Each of the two rubber tracks of a pool cleaner runs over one of these pulleys, which makes 40,000 a year; one is driven, the other idles, and both are to be the same part. Measured outward from the robot's mid-plane, its hub turns in a plain bore of 15.5 mm from 159.3 to 167.5 mm and in another of 15 mm from 193.5 to 201.5 mm, and the track lies between them, 169.5 to 190.5 mm, with teeth 3 mm high at 10.4 mm pitch. One turn must move the track by 166 mm. A stainless hexagon bar, 8 mm across flats, brings 4 N m at 55 rpm and 8 N m at peak, all under chlorinated water without grease.

Running wet in plain plastic bores without grease points to acetal, moulded in one piece with its own journals. A travel of 166 mm at 10.4 mm pitch gives 16 teeth. Their grooves are 3.3 mm deep, so the track's teeth don't bottom.

The hexagon is the critical place. A cored hole needs draft and would touch the bar only near one end. So it is moulded undersize and broached parallel to 8.05 mm through the whole 43 mm hub. The flats then bear about 9 MPa at 4 N m and 18 at peak. A 1 mm lead-in helps the bar find its way.

The hub is 15 mm across at the track and tapers slightly to both ends for the mould, which adds running play. A web at the inner side and eight 2 mm ribs join it to the toothed rim, which keeps these walls under 4 mm. The pulley's teeth are thicker: solid, and nearly 5 mm across at their roots, they can sink a little or hold small voids. A sink there only widens the grooves, in which the track's teeth lie loose anyway, and even the whole pull at peak, 300 N, on a single tooth would shear its root at under 3 MPa.

CAD program (CadQuery, mm):

```python
"""Centre pulley. Drawn about its own axis, for the side at +x."""

import math
import cadquery as cq

WALL = 2.5
COVE, ROOT = WALL / 2, 0.8  # radii of inside corners: between walls, and at the roots of ribs and bosses
BELT_T = 3.2
TOOTH_H = 3
DRIVE_TEETH, TOOTH_PITCH = 16, 10.4
HUB_D = 15
HUB_IN = 158
HUB_OUT = 201
COLLAR_X = 167.5
POST_END = 193.5
PIN_AF = 8
PIN_PLAY = 0.05

DRIVE_PITCH_R = DRIVE_TEETH * TOOTH_PITCH / math.tau
top = DRIVE_PITCH_R - BELT_T / 2 - 0.1
root = top - TOOTH_H - 0.3
inner, outer = COLLAR_X + 0.5, POST_END - 0.5


def turned(point, degrees):
    c, s = math.cos(math.radians(degrees)), math.sin(math.radians(degrees))
    return point[0] * c - point[1] * s, point[0] * s + point[1] * c


def toothed(x, inset=0):
    """The rim's outline at x, set in by inset, with its first groove on +y."""
    tip = math.sqrt(top ** 2 - 9)
    flank = math.atan2(3 - 1.8, tip - root)
    turn = math.pi / 2 - flank

    # the rounded corner at the root of the groove
    u, v = root + ROOT, 1.8 - ROOT * math.tan(turn / 2)
    r = ROOT + inset
    start, middle, end = [(u - r * math.cos(a), v + r * math.sin(a)) for a in (0, turn / 2, turn)]

    # the sharp corner at the tip of the tooth
    half = math.pi / DRIVE_TEETH
    n1 = (-math.sin(flank), math.cos(flank))
    n2 = (-math.cos(half), -math.sin(half))
    reach = inset / (1 + n1[0] * n2[0] + n1[1] * n2[1])
    crest = (tip + reach * (n1[0] + n2[0]), 3 + reach * (n1[1] + n2[1]))

    side = [crest, end, middle, start]
    groove = [(p[0], -p[1]) for p in side] + side[::-1]
    wire = cq.Workplane("YZ", origin=(x, 0, 0))
    for k in range(DRIVE_TEETH):
        p = [turned(q, 360 * k / DRIVE_TEETH) for q in groove]
        wire = wire.lineTo(*p[0]) if k else wire.moveTo(*p[0])
        wire = (
            wire.lineTo(*p[1])
            .threePointArc(p[2], p[3])
            .lineTo(*p[4])
            .threePointArc(p[5], p[6])
            .lineTo(*p[7])
        )
    return wire.close().val()


def spun(points):
    """A turned form from corners of (place along the axis, radius)."""
    return cq.Workplane("XY").polyline(points).close().revolve(360, (0, 0, 0), (1, 0, 0))


# Rim, hollowed from the outer end
rim_inset = (outer - inner) * math.tan(math.radians(0.5))
rim = cq.Workplane(obj=cq.Solid.makeLoft([toothed(inner), toothed(outer, rim_inset)], True))
floor = inner + WALL
pocket_r = root - 2.2
pocket = (
    cq.Workplane("YZ", origin=(outer, 0, 0))
    .circle(pocket_r)
    .workplane(offset=floor - outer)
    .circle(pocket_r - (outer - floor) * math.tan(math.radians(1)))
    .loft(ruled=True)
)

# Hub
r = HUB_D / 2
hub = spun([
    (HUB_IN, 0),
    (HUB_IN, r - 0.6),
    (HUB_IN + 0.6, r - 0.1),
    (inner, r),
    (floor, r),
    (HUB_OUT - 0.6, r - 0.35),
    (HUB_OUT, r - 0.8),
    (HUB_OUT, 0),
])
pulley = (
    rim.cut(pocket)
    .union(hub)
    .edges(cq.selectors.BoxSelector((floor - 0.5, -30, -30), (floor + 0.5, 30, 30)))
    .fillet(COVE)
)

# Ribs
rib_end = outer - 4
rib_length = root - 1.8 - 6
rib_inset = (rib_end - floor) * math.tan(math.radians(0.5))
rib = (
    cq.Workplane("YZ", origin=(floor, 6 + rib_length / 2, 0))
    .rect(rib_length, 2)
    .workplane(offset=rib_end - floor)
    .rect(rib_length - 2 * rib_inset, 2 - 2 * rib_inset)
    .loft(ruled=True)
)
ribs = cq.Workplane("YZ")
for k in range(8):
    ribs = ribs.add(rib.rotate((0, 0, 0), (1, 0, 0), 45 * k))
pulley = pulley.union(ribs)


def at_rib_root(edge):
    """Whether an edge joins a rib to the floor, the hub or the rim."""
    x, y, z = edge.Center().toTuple()
    radius = math.hypot(y, z)
    aside = radius * abs(math.sin(math.remainder(math.atan2(z, y), math.pi / 4)))
    if not (floor - 0.1 < x < rib_end + 0.1 and 5 < radius < root - 1 and aside < 1.1):
        return False
    # the long edges on top of the ribs stay sharp
    return not (x > rib_end - 0.1 and 9 < radius < 17)


pulley = pulley.edges().filter(at_rib_root).fillet(ROOT)

# Socket for the pin, with a lead-in
socket_af = PIN_AF + PIN_PLAY
socket_d = 2 * socket_af / math.sqrt(3)
socket = (
    cq.Workplane("YZ", origin=(HUB_IN, 0, 0))
    .polygon(6, 2 * (socket_af + 0.8) / math.sqrt(3))
    .workplane(offset=1)
    .polygon(6, socket_d)
    .workplane(offset=HUB_OUT - HUB_IN - 1)
    .polygon(6, socket_d)
    .loft(ruled=True)
)

result = pulley.cut(socket)
```
